Back of a toy robot's head, closing the space behind its screen. Datum: middle of the face; x sideways, y up the face, z forward.

- Front rim: seam at z = -14, an oval 206.6 mm wide, 67.8 up and 73 down. Its tongue stands 1.2 mm inside the skin and 1.5 mm past the seam. Six bosses for 2.6 mm screws end at z = -18, at (±42, 54.5), (±89, -22), (±42, -58).
- Ear caps: 43 mm, centred at (±97.6, 0, -39), facing outward and 13.5 degrees backward. Each has a 10.4 mm tube and, 11 mm above it, a 2 mm screw from inside.
- Neck: flat seat centred at (0, -68.2, -42.1), its axis 12 degrees off y, leaning forward at the top. Three 2.6 mm screws at 10.3 mm radius toward the front, 45 degrees apart; two 6 mm pegs, 19 mm right and 18 left, the left one 6 back; a 14.6 mm cable bore; a 7 mm tie post, 10.8 back and 2.9 left.
- Cables reach z = -70; depth limit z = -100.
- 50 N pull at the neck; up to 4 W of heat.
- 30,000 yearly.

This is a deep, closed bowl with openings on three sides, so I mould it in ABS, 2.3 mm thick, drawn backward. Side cores form the ear recesses and the neck holes. Those holes widen outward on one side, so that a core can leave without turning.

The dome ends at z = -90, which leaves room behind the cables. At the seam a lip 1.1 mm wide covers the rim's tongue and hides the joint.

The six screws come from behind, down wells of 5.6 mm bore, and bear on 2.2 mm floors at the rim's bosses. Such long tubes would wave about, so a 1.2 mm web ties each to the wall.

The skin is cut flat for the neck and for the ears, inside as well, so tubes and screw heads sit square. Two ribs, 6 mm high and 12 mm either side of the middle, spread the neck's pull over the floor. Five slots of 34 x 2 mm in the back let heat out; whether they suffice needs a test.

CAD program (FreeCAD, mm):

```python
"""Head shell."""

import math
import FreeCAD as App
import Part
from FreeCAD import Vector

WALL = 2.3  # head and body shells
RIB = 1.2
DRAFT = 0.6  # ribs, bosses and bores
REBATE_IN = 1.1
REBATE_H = 1.7
CLEAR = 3
BOARD_CLEAR = 2.2
WELL, WELL_WALL, SEAT = 5.6, 1.3, 2.2  # a sunk screw's bore, its wall, and the floor under the head
LEAN = 12
FACE_AT = (0, -27, 233)
HEAD_OVAL = (103.3, 67.8, 73, 2.62)
RIM_DEEP, HEAD_DEEP, HEAD_FULL, HEAD_DRAFT = 14, 90, 2.9, 2
HEAD_SCREWS = [(s * x, y) for x, y in ((42, 54.5), (89, -22), (42, -58)) for s in (-1, 1)]
HEAD_BOSS_Z = -18
VENT, VENT_PITCH, VENTS = (34, 2), 5, 5
EAR_D = 43
EAR_H = 7
EAR_AT, EAR_TURN = (97.6, 0, -39), 13.5
EAR_SCREW_Y = 11
EAR_TUBE = 10.4
NECK_TOP = 157.5
CABLE_BORE, NECK_SCREW_R = 14.6, 10.3
NECK_ANGLES = (225, 270, 315)  # the head's screws stand in front, where a driver passes its roof
NECK_PEGS, PEG_D = [(19, 0), (-18, 6)], 6
NECK_RIB_X, NECK_RIB_H = 12, 6  # on the head's floor
POST = (7, 2.2)
HEAD_TIE_AT = (-2.9, 10.8, 169)
FAR = 300


def sin(degrees):
    return math.sin(math.radians(degrees))


def cos(degrees):
    return math.cos(math.radians(degrees))


def tan(degrees):
    return math.tan(math.radians(degrees))


def frame(at, x_dir, z_dir):
    return App.Placement(at, App.Rotation(x_dir, z_dir.cross(x_dir), z_dir))


def along(z):
    return App.Placement(Vector(0, 0, z), App.Rotation())


HEAD = frame(Vector(*FACE_AT), Vector(1, 0, 0), Vector(0, -cos(LEAN), sin(LEAN)))
NECK_IN_HEAD = HEAD.inverse() * along(NECK_TOP)
EARS = [
    frame(
        Vector(s * EAR_AT[0], *EAR_AT[1:]),
        Vector(-sin(EAR_TURN), 0, -s * cos(EAR_TURN)),
        Vector(s * cos(EAR_TURN), 0, -sin(EAR_TURN)),
    )
    for s in (1, -1)
]
FLIP = App.Placement(Vector(0, 0, 0), App.Rotation(Vector(0, 1, 0), 180))


def polar(r, degrees):
    return r * cos(degrees), r * sin(degrees)


NECK_SCREWS = [polar(NECK_SCREW_R, a) for a in NECK_ANGLES]


def oval(half, up, down, full, z=0, count=32):
    """A closed outline at height z. full: 2 is an ellipse, 3 has full corners."""
    points = []
    for k in range(count):
        c, s = polar(1, 360 * k / count + 45)
        r = (abs(c) ** full + abs(s) ** full) ** (-1 / full)
        points.append(Vector(half * r * c, (up if s > 0 else down) * r * s, z))
    curve = Part.BSplineCurve()
    curve.interpolate(Points=points, PeriodicFlag=True, Parameters=[float(k) for k in range(count + 1)])
    return Part.Wire([curve.toShape()])


def inset(plan, by):
    return (*(size - by for size in plan[:3]), plan[3])


def dome(plan, base, top, full, draft, wall=0, start=0, steps=14):
    """A dome on the oval plan from z = base to top, or its room, one wall further in. A negative start runs on past the base."""
    sections, way = [], math.copysign(1, top - base)
    for k in range(steps + 1):
        c, s = polar(1, start + (83 - start) * k / steps)
        r = (c**full + max(s, 0) ** full) ** (-1 / full)
        rise = r * s * (abs(top - base) - wall)
        sizes = [(size - wall - rise * tan(draft)) * r * c for size in plan[:3]]
        sections.append(oval(*sizes, plan[3], base + way * rise))
    return Part.makeLoft(sections, True, False, False, 8)


def beyond(place):
    """All that lies on the +z side of a place."""
    return Part.makeBox(2 * FAR, 2 * FAR, FAR, Vector(-FAR, -FAR, 0)).transformed(place.toMatrix())


def head_skin(wall=0):
    """The back of the head, with a flat for the neck; inside it is flat behind the ears too."""
    flats = [NECK_IN_HEAD * along(wall) * FLIP]
    if wall:
        flats += [ear * along(-wall) for ear in EARS]
    skin = dome(HEAD_OVAL, -RIM_DEEP, -HEAD_DEEP, HEAD_FULL, HEAD_DRAFT, wall, -3 if wall else 0)
    return skin.cut([beyond(flat) for flat in flats])


def boss(d, length, at):
    return Part.makeCone(d / 2, d / 2 + length * tan(DRAFT), length, at, Vector(0, 0, -1))


def blade(width, thick, length, at):
    grow = length * tan(DRAFT)
    x, y = width / 2, thick / 2
    wedge = Part.makeWedge(-x, 0, -y, -y - grow, -x - grow, x, length, y, y + grow, x + grow)
    wedge.rotate(Vector(0, 0, 0), Vector(1, 0, 0), -90)
    return wedge.translated(at)


def slanted_hole(place, d, z0, z1, draw, at=(0, 0)):
    """A hole of size d at z0 of a place; toward z1 it opens on one side, so that a side core can leave along draw."""
    way = place.Rotation.inverted().multVec(Vector(*draw))
    shift = Vector(way.x, way.y, 0) * ((z1 - z0) / way.z / 2)
    ends = (
        (d / 2, Vector(*at, z0)),
        (d / 2 + shift.Length + abs(z1 - z0) * tan(1), Vector(*at, z1) + shift),
    )
    hole = Part.makeLoft([Part.Wire([Part.makeCircle(r, centre)]) for r, centre in ends], True)
    return hole.transformed(place.toMatrix())


def well_bore(x, y):
    """The room for a screw's head and driver, from its floor out through the shell."""
    return Part.makeCone(WELL / 2, WELL / 2 + 80 * tan(DRAFT), 80, Vector(x, y, HEAD_BOSS_Z - SEAT), Vector(0, 0, -1))


def plate(plan, z0, z1):
    return Part.Face(oval(*plan, z0)).extrude(Vector(0, 0, z1 - z0))


def ear_seat(ear, out=2 * EAR_H):
    """What a side core leaves free for one ear: its recess, and the holes for its tube and screw."""
    outward = (math.copysign(1, ear.Base.x), 0, 0)
    holes = [slanted_hole(ear, d, -WALL, 0, outward, (0, y)) for d, y in ((EAR_TUBE + 0.2, 0), (BOARD_CLEAR, EAR_SCREW_Y))]
    return [slanted_hole(ear, EAR_D + 0.4, 0, out, outward)] + holes


def neck_holes():
    """The holes in the flat under the head: harness and its post, screws and pegs."""
    holes = [(CABLE_BORE, (0, 0)), (POST[0] + 2, HEAD_TIE_AT[:2]), *((CLEAR - 0.2, at) for at in NECK_SCREWS), *((PEG_D + 0.2, at) for at in NECK_PEGS)]
    return [slanted_hole(NECK_IN_HEAD, d, WALL, 0, (0, -1, 0), at) for d, at in holes]


def slot(length, width, y, z, height):
    r = width / 2
    x = length / 2 - r
    outline = Part.Wire([
        Part.LineSegment(Vector(-x, y - r, z), Vector(x, y - r, z)).toShape(),
        Part.Arc(Vector(x, y - r, z), Vector(x + r, y, z), Vector(x, y + r, z)).toShape(),
        Part.LineSegment(Vector(x, y + r, z), Vector(-x, y + r, z)).toShape(),
        Part.Arc(Vector(-x, y + r, z), Vector(-x - r, y, z), Vector(-x, y - r, z)).toShape(),
    ])
    return Part.Face(outline).extrude(Vector(0, 0, height))


room = head_skin(WALL)
shell = head_skin().cut(room)
shell = shell.cut(plate(inset(HEAD_OVAL, REBATE_IN), -RIM_DEEP + 1, -RIM_DEEP - REBATE_H))

fittings = []
above_ribs = beyond(NECK_IN_HEAD * along(WALL + NECK_RIB_H))
for s in (-1, 1):  # ribs spread the pull of the neck's screws
    rib = blade(RIB, 30, 2 * HEAD_DEEP / 3, Vector(s * NECK_RIB_X, 8 - HEAD_OVAL[2], HEAD_BOSS_Z - 2))
    fittings.append(rib.cut(above_ribs))
for x, y in HEAD_SCREWS:
    fittings.append(boss(WELL + 2 * WELL_WALL, HEAD_DEEP, Vector(x, y, HEAD_BOSS_Z)))
for x, y in HEAD_SCREWS:  # a web ties each well to the wall
    if abs(x) > abs(y):
        web = blade(16, RIB, HEAD_DEEP / 2, Vector(x + math.copysign(8, x), y, HEAD_BOSS_Z - 2))
    else:
        web = blade(RIB, 16, HEAD_DEEP / 2, Vector(x, y + math.copysign(8, y), HEAD_BOSS_Z - 2))
    fittings.append(web)
fittings = fittings[0].multiFuse(fittings[1:]).common(head_skin(WALL / 2))
shell = shell.fuse(fittings).removeSplitter()

shell = shell.cut([well_bore(x, y) for x, y in HEAD_SCREWS])
shell = shell.cut([Part.makeCylinder(CLEAR / 2, 3 * SEAT, Vector(x, y, HEAD_BOSS_Z - 1.5 * SEAT)) for x, y in HEAD_SCREWS])
for ear in EARS:
    shell = shell.cut(ear_seat(ear))
shell = shell.cut(neck_holes())
shell = shell.cut([slot(*VENT, (k - (VENTS - 1) / 2) * VENT_PITCH, -HEAD_DEEP - 1, 3 * WALL) for k in range(VENTS)])

result = shell.removeSplitter()
Part.show(result)
```
